Below the top rails of a doll's bed on castors, the canopy's cloth continues toward the floor as a separate skirt, 10,000 a year, and the wheels must never catch it. From the floor and the bed's middle, the upper veil ends at 338 mm and hangs just outside the rails' outer faces, which are 141 mm to either side; it has five pleats a side whose inner folds lie between 55 and 228 mm toward the head, and it needs a 10 mm lap. Clear of their stems, the castor hoods are 31.5 mm high and sweep 29.5 mm round posts centred 135 mm sideways and 255 mm headward, and a wooden block behind the head panel reaches 278.5 mm headward, at heights of 170 to 300 mm and within 46 mm of the centreline.

The hem's height comes first. At 36 mm it hangs about 4 mm above the hoods, which can turn right round beneath it.

The top edge is at 348 mm, 10 mm up inside the veil. There the skirt repeats the veil's five pleats a side, set inward so that one nests in the other, with the skirt's inner folds against the rails. From there the skirt flares a little toward the hem, where the folds stand out to about 167 mm from the centreline. Folds stay straight, so the panel is cut flat.

A box pleat at the back leaves about 5 mm between the cloth and the wooden block.

The front corners are rounded to 70 mm, which lets one overlocked edge run from the front round into the hem without a point. The material is sheer polyester mesh, like any light, washable veil.

CAD program (FreeCAD, mm):

```python
"""Veil skirt. z = 0 is its top edge, 348 mm above the floor; the head end lies at +y."""

import math
import FreeCAD as App
import Part
from FreeCAD import Vector

POST = 19
POST_X = 135
RAIL_T = 12
RAIL_H = 24
TOP_Z = 336
PANEL_W = 2 * POST_X - POST
CLOTH = 0.5
DRAPE_R = 6
PLEAT_IN = 108
PLEAT_OUT = 38
PLEAT_TIP = math.sin(math.radians(PLEAT_IN + PLEAT_OUT) / 2) / math.cos(math.radians(PLEAT_IN - PLEAT_OUT) / 2) - 1
BOX_PLEAT = 85
HEM_Y = -20
HEM_Z = 36
HEM_R = 70
SKIRT_Z, SKIRT_X = TOP_Z + RAIL_H / 2, POST_X + (RAIL_T + CLOTH) / 2  # a lapped seam at the top rails joins veil and skirt
AT_RAILS = (SKIRT_Z, (SKIRT_X + CLOTH, -6), SKIRT_X + 2 * CLOTH, [55, 95, 148, 182, 228], (149.5, 268), (58, 283))
AT_HEM = (HEM_Z, (148, HEM_Y), 152, [60, 90, 155, 185, 235], (158, 276), (70, 290))


def direction(heading):
    return Vector(math.cos(math.radians(heading)), math.sin(math.radians(heading)), 0)


def folded(z, radius, flanks):
    """A level line through folded cloth, from its flanks (a point and a heading each): the point and the way at its start and at both ends and the middle of each fold."""
    (start, heading), *others = flanks
    line = [(Vector(*start, z), direction(heading))]
    for point, after in others:
        (here, way), onward = line[-1], direction(after)
        turn = way.cross(onward).z
        bend = Vector(0, 0, math.copysign(radius, turn))
        chord = (onward - way).cross(bend)
        crease = here + way * ((Vector(*point, z) - here - chord).cross(onward).z / turn)
        halfway = (way + onward).normalize()
        line += [(crease, way), (crease + (halfway - way).cross(bend), halfway), (crease + chord, onward)]
    return line


def both_halves(line):
    return line + [(Vector(-at.x, at.y, at.z), Vector(way.x, -way.y, -way.z)) for at, way in reversed(line)]


def pleats(x, ys, radius):
    return [((x - PLEAT_TIP * radius, y), heading) for y in ys for heading in (PLEAT_IN, PLEAT_OUT)][1:]


def cloth_section(line):
    inner, outer = [[at + way.cross(Vector(0, 0, out)) for at, way in line] for out in (-CLOTH / 2, CLOTH / 2)]
    outer.reverse()
    edges = []
    # out along one side and back along the other, flanks and folds by turns
    for side, other in ((inner, outer), (outer, inner)):
        for i in range(0, len(side) - 1, 3):
            edges.append(Part.LineSegment(side[i], side[i + 1]).toShape())
            if i + 2 < len(side):
                edges.append(Part.Arc(side[i + 1], side[i + 2], side[i + 3]).toShape())
        edges.append(Part.LineSegment(side[-1], other[0]).toShape())
    return Part.Wire(edges)


def cloth(lower, upper):
    """One thickness of cloth between two lines. Its flanks are flat and its folds straight, so it opens out flat."""
    return Part.makeLoft([cloth_section(lower), cloth_section(upper)], True, True)


def veil_line(z, front, x, ys, corner, back):
    flanks = [(front, 90), *pleats(x, ys, DRAPE_R), (corner, PLEAT_IN), (corner, 180), ((back[0], corner[1] + DRAPE_R), BOX_PLEAT), (back, 180)]
    return both_halves(folded(z - SKIRT_Z, DRAPE_R, flanks))


def skirt_lines():
    """Its top nests in the veil's folds."""
    z, front, x, ys, corner, back = AT_RAILS
    front, corner, back = [(u - CLOTH, v - CLOTH) for u, v in (front, corner, back)]
    return veil_line(*AT_HEM), veil_line(z, front, x - 2 * CLOTH, [y + 3 * CLOTH for y in ys], corner, back)


def hem_corner():
    """What is cut off a front corner of the skirt."""
    z = HEM_Z - SKIRT_Z
    rounding = Part.makeCylinder(HEM_R + CLOTH, 2 * PANEL_W, Vector(-PANEL_W, HEM_Y + HEM_R, z + HEM_R), Vector(1, 0, 0))
    block = Part.makeBox(2 * PANEL_W, 2 * HEM_R, 2 * HEM_R, Vector(-PANEL_W, HEM_Y - HEM_R, z - HEM_R))
    return block.cut(rounding)


result = cloth(*skirt_lines()).cut(hem_corner())
Part.show(result)
```
